- Keeps a ball bearing's outer ring in its seat in a robot's elbow.
- Datum: the shaft's axis and the housing face in which the seat opens.
- The bearing, 35 × 47 × 7, lies flush with that face. Only its outer ring may be touched; that ring's bore is about 39.
- The shaft beside it is Ø38.5 and turns.
- A gear of Ø56 is one piece with the shaft. It begins 11 from the face, on the same side as the keeper.
- The keeper goes on the shaft before the bearing, and is fastened with the gear already in place.
- The room round it is Ø74, filled with grease. A second gear's end washer comes within 6.9 of the face at -15°.
- Load: light axial thrust.
- Make 300 a year.

The ring's two diameters follow from what lies inside and round it. A 43 mm bore covers 2 mm of the bearing's outer ring and stays 2.25 mm clear of the shaft. The outside is 72 mm, 1 mm less all round than the room.

The screws are the difficult part, because the gear stands in front of them. I put three M3 screws on a 64 mm circle. A button head 5.7 mm wide then begins 29.15 mm from the axis, and the gear's tips end at 28 mm, so a key passes straight by. The screws stand at 45°, 165° and 285°, 60° or more from the second gear.

The ring is 2 mm thick. With the screw heads it stands under 4 mm high, well within the 6.9 mm. It is laser-cut from S355 sheet, deburred and zinc plated.

The model, in FreeCAD:

```python
"""Keeper ring. Z runs along the shaft's axis from the gear toward the bearing; the housing face lies at z = 88."""

import FreeCAD as App
import Part
from FreeCAD import Vector
from math import cos, radians, sin

CLEARANCE = {3: 3.4, 4: 4.5, 5: 5.5, 6: 6.6, 8: 9, 16: 18}


def polar(radius, angle):
    return radius * cos(radians(angle)), radius * sin(radians(angle))


def ring(circle, count, first=0):
    """Evenly spaced spots on a pitch circle."""
    return [polar(circle / 2, first + 360 * k / count) for k in range(count)]


J4_MOTOR_ANGLE = -15
J4_BEARING_AT = 88
KEEPER = (43, 72, 2)
J4_KEEPER_SPOTS = ring(64, 3, J4_MOTOR_ANGLE + 60)

bore, outside, thickness = KEEPER
z = J4_BEARING_AT - thickness

plate = Part.makeCylinder(outside / 2, thickness, Vector(0, 0, z))
holes = [Part.makeCylinder(bore / 2, thickness, Vector(0, 0, z))]
holes += [Part.makeCylinder(CLEARANCE[3] / 2, thickness, Vector(x, y, z)) for x, y in J4_KEEPER_SPOTS]

result = plate.cut(holes)
Part.show(result)
```
